Three of these pieces, set at 114 degree pitch inside a thin steel band, wedge two pipe flanges together. The flanges are 149 mm across and the pair is 11.1 mm wide at the rim, within 0.2 mm; their tapers make 40 degrees together and run down to a 127 mm pipe. The band is 21 mm wide with a 79 mm inside radius when slack, and is spot welded to the piece 42 degrees either way from its middle. At 4.3 kN of band tension the three share about 19 kN of axial force. The clamp may take up 30 mm along the pipe, neighbouring pieces must not touch as the ring closes, and 60,000 are needed a year.

The piece has to hold its V while the band pulls it inward. A hat section in 1.5 mm quarter-hard 304 does this, and at 60,000 a year one die can form it from slit coil. Stainless also welds to the band without a coating.

The groove has 40 degrees between its legs and is 10 mm wide inside the crown. An 11.1 mm rim then bears 1.5 mm below the crown, which stays clear. With 1.8 mm inside bends, the straight leg starts at a width of 10.86 mm, so the narrowest pair, at 10.9 mm, just bears on it. Short feet, 24 mm over all, stiffen the legs against spreading.

The crown fits the slack band at 79 mm radius, so the piece must spring 1.5 mm tighter in radius on the flanges. An arc of 111.5 degrees leaves about 3.5 mm between neighbours at the crown. The ends are cut back 17 degrees toward the feet.

The part in CadQuery (millimetres):

```python
"""Segment."""

from math import cos, radians, sin, tan
import cadquery as cq

BAND_R = 80
BAND_T = 1
SPOT_D = 3.5
SPOT_DEPTH = 0.15
SEGMENT_T = 1.5
V_ANGLE, APEX_W, V_DEPTH, FEET_W, V_BEND_R = 40, 10, 7.7, 24, 1.8
SEGMENT_ARC = 111.5
END_RAKE = 17  # the ends are cut back toward the feet
SEGMENT_WELD = 42  # one spot this far each way from a segment's middle


def polar(radius, angle):
    return cq.Vector(radius * sin(radians(angle)), radius * cos(radians(angle)), 0)


CROWN_R = BAND_R - BAND_T

# The V section, as radius and place across the band
slope = radians(V_ANGLE / 2)
inner_apex = APEX_W / 2
inner_bend = inner_apex + V_DEPTH * tan(slope)
shift = SEGMENT_T * tan(radians(45) - slope / 2)
outer_apex, outer_bend = inner_apex + shift, inner_bend + shift
foot_r = CROWN_R - V_DEPTH
half = [
    (CROWN_R, outer_apex),
    (foot_r, outer_bend),
    (foot_r, FEET_W / 2),
    (foot_r - SEGMENT_T, FEET_W / 2),
    (foot_r - SEGMENT_T, inner_bend),
    (CROWN_R - SEGMENT_T, inner_apex),
]


def bends(body, *places):
    """The bend edges at these distances from the middle of the band."""
    return body.edges("%CIRCLE").filter(
        lambda e: any(abs(abs(e.Center().z) - place) < 0.01 for place in places)
    )


vee = (
    cq.Workplane("YZ")
    .polyline(half + [(r, -z) for r, z in half[::-1]])
    .close()
    .revolve(180, (0, 0, 0), (0, -1, 0))
)
vee = bends(vee, outer_apex, inner_bend).fillet(V_BEND_R + SEGMENT_T)
vee = bends(vee, inner_apex, outer_bend).fillet(V_BEND_R)

# The seats of two spot welds in the crown
for way in (-1, 1):
    angle = 90 + way * SEGMENT_WELD
    seat = cq.Solid.makeCone(
        SPOT_D / 2 + 2 * SPOT_DEPTH,
        SPOT_D / 2,
        2 * SPOT_DEPTH,
        pnt=polar(CROWN_R - SEGMENT_T - SPOT_DEPTH, angle),
        dir=polar(1, angle),
    )
    vee = vee.cut(cq.Workplane(obj=seat))

# The raked ends are two sides of a wedge
end = polar(CROWN_R, 90 - SEGMENT_ARC / 2)
rake = tan(radians(SEGMENT_ARC / 2 + END_RAKE))
tip = end.x - end.y / rake
wedge = (
    cq.Workplane("XY")
    .polyline([(tip, 0), (tip + BAND_R, -BAND_R * rake), (tip + BAND_R, BAND_R * rake)])
    .close()
    .extrude(FEET_W, both=True)
)

result = vee.intersect(wedge)
```
